- Closes the electronics box of the right hip drive, on the outside of an exoskeleton wearer's thigh.
- Positions are given forward of and below the hip axis, with height outward from the drive's output face.
- The drive is a barrel 98 mm across and 70 mm high. The thigh bar's front face lies 7.5 mm behind the axis.
- Base plate, inner face at height 6: screws for plastic, 2.5 mm, at (42.5, 62), (0.5, 62) and (42.5, 148.5).
- The housing offers two M2.5 threads on its front side, 27 mm below the axis, at heights 11 and 22.
- Plugs enter from below, centred 21.5 mm forward: power at height 34, two bus plugs at height 21.
- A clamp for the plugs sits under the lower wall. Its two M2.5 screws pass through that wall 12.5 and 30.5 mm forward, at height 11, into a block on the base plate.
- A green and a red 5 mm lamp must be visible from the front.
- Arms and crutches brush past it. Needed: two a year.

Arms and crutches sweep past, so the cover has no step to catch on: its roof falls in a smooth curve from the drive's 70 mm to the lower end, and its edges are rounded. Sintered PA12 gives that double curve without a mould. The walls are 1.8 mm.

The box is 55 mm wide. Its rear wall stands 6 mm behind the axis, 1.5 mm clear of the thigh bar. A round cut-out fits the barrel with 0.3 mm to spare.

Two 5.1 mm holes in the front wall hold the lamps, 107 and 122 mm below the axis, below the barrel.

Three bosses with 2.1 mm pilots take the base plate's screws. Two countersunk side screws tie the upper end to the housing, where the bosses do not reach. The lower wall has windows for the plugs and two 2.9 mm holes for the plug clamp's screws.

The rear wall has no holes: there is no thread behind it for a screw, and no lead or lamp passes through it, so an opening would only let sweat and dust in to the electronics. For the same reason the bus plugs' window ends 6.5 mm forward of the axis. Run out through the lower rear corner, it would leave a gap 12.5 mm high and 12 mm up the rear wall.

The part in build123d (millimetres):

```python
"""Hip cover B. The origin lies on the hip axis, at the drive's output face; y runs down the thigh (UP in the code) and z outward.
The cover is drawn with x forward and mirrored at the end, so x runs rearward in the finished part."""

import math
from functools import cache
from build123d import *

UNIT_R = 49
UNIT_H = 70
PLATE_Z = 3.5
PLATE_T = 2.5
HOUSING_Z = PLATE_Z + PLATE_T
LUG_TOP = 26.25
BOX_W = 55
BOX_L = 100
BOX_X = 21.5
BOX_Y = 105
BOX_FOOT = 14
WALL = 1.8
COVER_HOLES = [(21, 43.5), (21, -43), (-21, -43)]
END_HOLES = (-9, 9)
END_HOLE_Z = 11
SIDE_SCREW_Y, SIDE_SCREW_Z = 27, (11, 22)
POWER_Z = 34
BUS_Z = 21
HIP_ROOF = [(40, 70), (56, 70), (78, 66.5), (122, 64), (172, 55)]
LAMP_Y, LAMP_Z = (122, 107), 44
BAR_TOP = 34
CLEARANCE = {2: 2.4, 2.5: 2.9, 3: 3.4, 4: 4.5, 5: 5.5, 6: 6.6, 8: 9}
UP = (0, 1, 0)
FRONT = (1, 0, 0)
OUT = (0, 0, 1)
IN = (0, 0, -1)
ON_PLANE = (Align.CENTER, Align.CENTER, Align.MIN)
FROM_CORNER = (Align.MIN, Align.MIN, Align.MIN)


def at(x, y, z, facing=OUT):
    """A place on a face; holes go in and screws point against `facing`."""
    return Plane((x, y, z), z_dir=facing).location


def outline(points, mode=Mode.ADD):
    """A polygon in the open sketch, whichever way its corners are listed."""
    turn = sum(a[0] * b[1] - a[1] * b[0] for a, b in zip(points, [*points[1:], points[0]]))
    return Polygon(*(points if turn > 0 else points[::-1]), align=None, mode=mode)


def broken(profile):
    """A lathe profile of (r, z); a third number chamfers that corner."""
    points = []
    for k, corner in enumerate(profile):
        here = Vector(*corner[:2])
        beside = [Vector(*profile[i % len(profile)][:2]) for i in (k - 1, k + 1)]
        points += [here + (other - here).normalized() * corner[2] for other in beside] if len(corner) > 2 else [here]
    return [(p.X, p.Y) for p in points]


def turned(profile, mode=Mode.ADD):
    """Revolves a lathe profile about z in the open part."""
    with BuildSketch(Plane.XZ) as section:
        outline(broken(profile))
    return revolve(section.sketch, Axis.Z, mode=mode)


def block(x, y, z, mode=Mode.ADD):
    """A box between two values on each axis, in the open part."""
    with Locations((x[0], y[0], z[0])):
        Box(x[1] - x[0], y[1] - y[0], z[1] - z[0], align=FROM_CORNER, mode=mode)


@cache
def lathe_part(*profile):
    with BuildPart() as piece:
        turned(profile)
    return piece.part


def holes(places, d, depth):
    with Locations(*places):
        add(lathe_part((0, 0), (d / 2, 0), (d / 2, -depth), (0, -depth)), mode=Mode.SUBTRACT)


def countersunk(places, d, depth, hole=None, rise=0):
    """Clearance holes for ISO 10642 heads; in a hollow face the cone rises past the head."""
    r, head = (hole or CLEARANCE[d]) / 2, 1.12 * d
    with Locations(*places):
        add(lathe_part((0, rise), (head + rise, rise), (r, r - head), (r, -depth), (0, -depth)), mode=Mode.SUBTRACT)


def mirrored(piece):
    with BuildPart() as other:
        add(piece)
        mirror(about=Plane.YZ, mode=Mode.REPLACE)
    return other.part


LEG_BOX = Pos(BOX_X, BOX_Y)
SIDE_SCREWS = [at(BOX_X + BOX_W / 2, SIDE_SCREW_Y, z, FRONT) for z in SIDE_SCREW_Z]
LAMPS = [at(BOX_X + BOX_W / 2 - WALL, y, LAMP_Z, FRONT) for y in LAMP_Y]


@cache
def leg_box_plan(inset):
    with BuildSketch() as plan:
        x, top = BOX_W / 2 - inset, BOX_Y + BOX_L / 2 - inset
        outline([(BOX_X - x, BOX_FOOT - inset), (BOX_X + x, BOX_FOOT - inset), (BOX_X + x, top), (BOX_X - x, top)])
        fillet(plan.vertices().group_by(Axis.Y)[-1], 5 - inset)
    return plan.sketch


def cover_features(box):
    """Screw bosses, socket windows and the seat round the barrel, in the open cover."""
    with Locations(box):
        for x, y in COVER_HOLES:
            with Locations((x, y, HOUSING_Z)):
                Cylinder(3.3, 10, align=ON_PLANE)
            block(sorted((x, math.copysign(BOX_W / 2 - 1, x))), (y - 2.5, y + 2.5), (HOUSING_Z, HOUSING_Z + 10))
        block((-13, 13), (BOX_L / 2 - 3, BOX_L / 2 + 1), (POWER_Z - 5, POWER_Z + 5.5), Mode.SUBTRACT)
        block((-15, 15), (BOX_L / 2 - 3, BOX_L / 2 + 1), (BUS_Z - 7, BUS_Z + 5.5), Mode.SUBTRACT)
    holes([box * at(x, y, HOUSING_Z, IN) for x, y in COVER_HOLES], 2.1, 10)
    holes([box * at(x, BOX_L / 2, END_HOLE_Z, UP) for x in END_HOLES], CLEARANCE[2.5], WALL)
    Cylinder(UNIT_R + 0.3, 2 * UNIT_H, align=ON_PLANE, mode=Mode.SUBTRACT)


def box_body(roof, inset):
    """The leg box under a roof that is turned about the actuator's axis."""
    with BuildPart() as body:
        with BuildSketch(Plane.XZ):
            with BuildLine():
                ridge = FilletPolyline(*[(r - inset * 0.3, z - inset) for r, z in roof], radius=(8, 18, 80))
                Polyline(ridge @ 0, ((ridge @ 0).X, 0), ((ridge @ 1).X, 0), ridge @ 1)
            make_face()
        revolve(axis=Axis.Z)
        extrude(leg_box_plan(inset).moved(Pos(0, 0, PLATE_Z - inset)), UNIT_H, mode=Mode.INTERSECT)
        fillet([e for e in body.edges() if min((e @ 0).Z, (e @ 1).Z) > 30 and e.center().Y > BOX_FOOT + 0.5 and not leg_box_plan(inset + 0.05).face().is_inside(((e @ 0.5).X, (e @ 0.5).Y, 0))], 3 - inset)
    return body.part


def leg_cover(roof):
    with BuildPart() as cover:
        add(box_body(roof, 0))
        add(box_body(roof, WALL), mode=Mode.SUBTRACT)
        cover_features(LEG_BOX)
        block((-8, -3), (40, UNIT_R + 1.5), (0, BAR_TOP + 0.3), Mode.SUBTRACT)
        block((40, BOX_X + BOX_W / 2 - WALL), (0, BOX_FOOT + 6), (0, LUG_TOP + 0.3), Mode.SUBTRACT)
        countersunk(SIDE_SCREWS, 2.5, WALL)
    return cover.part


@cache
def make_hip_cover_a():
    with BuildPart() as cover:
        add(leg_cover(HIP_ROOF))
        holes([p * Pos(0, 0, WALL) for p in LAMPS], 5.1, WALL)
    return cover.part


@cache
def make_hip_cover_b():
    return mirrored(make_hip_cover_a())


result = make_hip_cover_b()
```
